Close the top of a robot's camera head, so that a mechanic can still open it to reach the tilt drive and cables inside.

- The head is a polished stainless tube, 128 mm outside.
- From its mouth downward: a lead-in 3 mm long that narrows from 122.8 to 120.6 mm, then a 120.6 mm bore to 7 mm, then an M120 x 2 thread to 16 mm.
- The tilt drive's top is 39 mm below the mouth.
- Hose water from all sides, rain, heat near a fire, and knocks from falling debris.
- No special tool: hands or a strap wrench.
- Nothing on the outside may hold dirt or catch a cable.
- Sixty a year.

The tube already has a thread, so a screwed lid needs no other fastener. I turn it from 304 and polish it like the tube. Dry stainless threads seize on each other, so this one gets anti-seize paste, and the O-ring grease, each time the cap is closed.

The sealing order matters. The thread is at the bottom, from 7 to 16 mm, and the O-ring above it, so water never reaches the thread. The groove is 3.5 mm wide and 116.8 across. In the 120.6 bore that leaves 1.9 mm for a 2.4 mm cord, a squeeze of 21%. The tube's wider mouth lets the ring in uncut.

A 132 mm rim lands on the tube's end and stops the cap with the ring in the plain bore. The squeeze is radial, set by bore and groove alone, so it never depends on how hard the cap is tightened. The rim stands 30 mm high and smooth, which gives a strap wrench something to hold without flats or holes. It stands 2 mm out from the tube all round, and a 0.5 mm chamfer on its lower edge would leave a 1.5 mm ledge that can catch a thin cable. So that chamfer is 2 mm: it starts at the tube's own 128 mm, a cable slides up over it, and the rim still lands on the tube's full end.

Inside it is hollowed to 106 mm, leaving a 7 mm roof against debris. The outer edge has a 4 mm radius. The skirt ends 23 mm above the tilt drive.

The model, in FreeCAD:

```python
"""Head cap."""

import math
import FreeCAD as App
import Part
from FreeCAD import Vector

HEAD_GROOVE = (3.5, 7)
HEAD_THREAD = (HEAD_GROOVE[1], HEAD_GROOVE[1] + 9)


def turned(profile, rounding):
    """Revolves (diameter, z) corners about z; an arc of radius rounding joins the last corner to the first."""
    points = [Vector(d / 2, 0, z) for d, z in profile]
    first, last = points[0], points[-1]
    reach = rounding * math.sqrt(0.5)
    middle = Vector(first.x + reach, 0, last.z + reach)
    arc = Part.Arc(last, middle, first).toShape()
    section = Part.Face(Part.Wire(Part.makePolygon(points).Edges + [arc]))
    return section.revolve(Vector(0, 0, 0), Vector(0, 0, 1), 360)


(upper, lower), end = HEAD_GROOVE, HEAD_THREAD[1]
chamfer, rim_chamfer, rounding = 1.3, 2, 4

part = turned([
    (132 - 2 * rounding, 30), (0, 30), (0, 23), (106, 23),
    (106, -end), (120 - 2 * chamfer, -end), (120, -end + chamfer),
    (120, -lower), (116.8, -lower), (116.8, -upper), (120, -upper),
    (120, 0), (132 - 2 * rim_chamfer, 0), (132, rim_chamfer),
    (132, 30 - rounding),
], rounding)

result = part
Part.show(result)
```
